One of these sits at each end of a transformer's 24 V winding. It keeps the turns away from the flange, and the front one anchors the two leads.

- Base: a film barrier round the coil, 44.6 × 56.7 mm with 9.0 mm corners. The flanges are 39 mm apart.
- Winding between the two margins: 88 turns in four layers, wire 1.316 mm over the enamel, 5.5 mm high in all on the 56.7 mm sides. On the 44.6 mm sides the turns bow out, to 7.4 mm.
- Under the barrier, which is 0.3 mm thick, the mains turns end 5.6 mm from the flange. Creepage from them to the 24 V turns must be at least 9 mm.
- Leads: 2.5 mm over the sleeve, crossing the same 44.6 mm side at 13.5 mm to either side of its middle. The start lies on the barrier; the finish comes off the top layer.
- Class 105, varnished later. 100,000 a year.

The width is caught between creepage and copper. Creepage needs 9 − 5.6 − 0.3 = 3.1 mm at least. Four layers of 23 turns hold the 88 with four to spare and take 30.3 mm of the 39 mm, which leaves 4.4 mm at each end. I use 4.2 mm, for a creepage of 10.1 mm.

The margin is adhesive tape wound up on the coil's own spindle to 5.5 mm, and to 7.4 mm on the sides where the turns bow out, level with the winding, so the next wrap lies flat and the end turns cannot slip down. A moulded ring would need a joint to get past the flanges.

Two pockets, 2.5 mm wide and deep, bed the sleeved leads: one opens inward to the barrier for the start, the other outward for the finish. The tape closes over the first lead as it is wound; the second is laid into the last plies. The rear margin has no leads to bed, but is drawn alike.

The model, in FreeCAD:

```python
"""Secondary margin."""

import FreeCAD as App
import Part
from FreeCAD import Vector

CORE_W = 85.8
LEG = CORE_W / 6
TONGUE = 2 * LEG
STACK = 35
TONGUE_PLAY = 0.4
STACK_PLAY = 0.6
BORE_R = 0.5
SIDE_WALL = 1.1
CROWN_WALL = 1.5
BORE_W, BORE_H = TONGUE + TONGUE_PLAY, STACK + STACK_PLAY
TUBE_W, TUBE_H, TUBE_R = BORE_W + 2 * SIDE_WALL, BORE_H + 2 * CROWN_WALL, BORE_R + SIDE_WALL
PRIMARY_ENAMEL = 0.334
PRIMARY_SLEEVE = 1.3
SECONDARY_ENAMEL = 1.316
SECONDARY_SLEEVE = 2.5
BULGE, CORNER_GROWTH = 1.35, 1.1  # the turns stand further out above and below the core
SECONDARY_MARGIN = 4.2
INNER_LAYERS, OUTER_LAYERS, SECONDARY_LAYERS = 8, 10, 4  # with room for 104, 83 and 23 turns; even, so all ends lie at the front
FILM, BARRIER, BOW = 0.1, 0.3, 1.05  # the layers count as not nested, and as bowed by 5%
INNER_BUILD = round(BOW * INNER_LAYERS * PRIMARY_ENAMEL, 1)
OUTER_BUILD = round(BOW * OUTER_LAYERS * PRIMARY_ENAMEL, 1)
SECONDARY_BUILD = round(BOW * SECONDARY_LAYERS * SECONDARY_ENAMEL, 1)
OUTER_AT = INNER_BUILD + FILM
BARRIER_AT = OUTER_AT + OUTER_BUILD
SECONDARY_AT = BARRIER_AT + BARRIER
WRAP_AT = SECONDARY_AT + SECONDARY_BUILD
LEAD_INNER_X, LEAD_OUTER_X, LEAD_SECONDARY_X = 3.5, 6.5, 13.5
ENDS = {
    "H1": (-LEAD_OUTER_X, INNER_BUILD, PRIMARY_SLEEVE, -1),  # its wire runs down to the tube, taped, in the room of two spare turns
    "H2": (LEAD_INNER_X, INNER_BUILD, PRIMARY_SLEEVE, -1),
    "H3": (-LEAD_INNER_X, OUTER_AT, PRIMARY_SLEEVE, 1),
    "H4": (LEAD_OUTER_X, BARRIER_AT, PRIMARY_SLEEVE, -1),
    "X1": (-LEAD_SECONDARY_X, SECONDARY_AT, SECONDARY_SLEEVE, 1),
    "X2": (LEAD_SECONDARY_X, WRAP_AT, SECONDARY_SLEEVE, -1),
}


def turn(build):
    """Width, height and corner radius of a turn that lies so far out from the tube."""
    return TUBE_W + 2 * build, TUBE_H + 2 * BULGE * build, TUBE_R + CORNER_GROWTH * build


def rounded_block(w, h, r, length):
    """Block centred on the origin, with its edges along z rounded."""
    block = Part.makeBox(w, h, length, Vector(-w / 2, -h / 2, -length / 2))
    upright = [e for e in block.Edges if abs(e.Vertexes[0].Z - e.Vertexes[-1].Z) > length / 2]
    return block.makeFillet(r, upright)


def layer(start, build, length):
    return rounded_block(*turn(start + build), length).cut(rounded_block(*turn(start), length))


def slot(x, y, sleeve, length):
    """Upright slot, twice as high as wide, that reaches so far each way along z."""
    r = sleeve / 2
    z = -length
    a, b = Vector(x + r, y - r, z), Vector(x + r, y + r, z)
    c, d = Vector(x - r, y + r, z), Vector(x - r, y - r, z)
    outline = Part.Wire([
        Part.LineSegment(a, b).toShape(),
        Part.Arc(b, Vector(x, y + sleeve, z), c).toShape(),
        Part.LineSegment(c, d).toShape(),
        Part.Arc(d, Vector(x, y - sleeve, z), a).toShape(),
    ])
    return Part.Face(outline).extrude(Vector(0, 0, 2 * length))


start = SECONDARY_AT
build = SECONDARY_BUILD
width = SECONDARY_MARGIN
marks = ["X1", "X2"]

# Tape that keeps a winding off the flange and beds its two sleeved ends; the rear one is drawn alike
tape = layer(start, build, width)
for x, level, sleeve, _ in (ENDS[mark] for mark in marks):
    tape = tape.cut(slot(x, turn(level)[1] / 2, sleeve, width))

result = tape.removeSplitter()
Part.show(result)
```
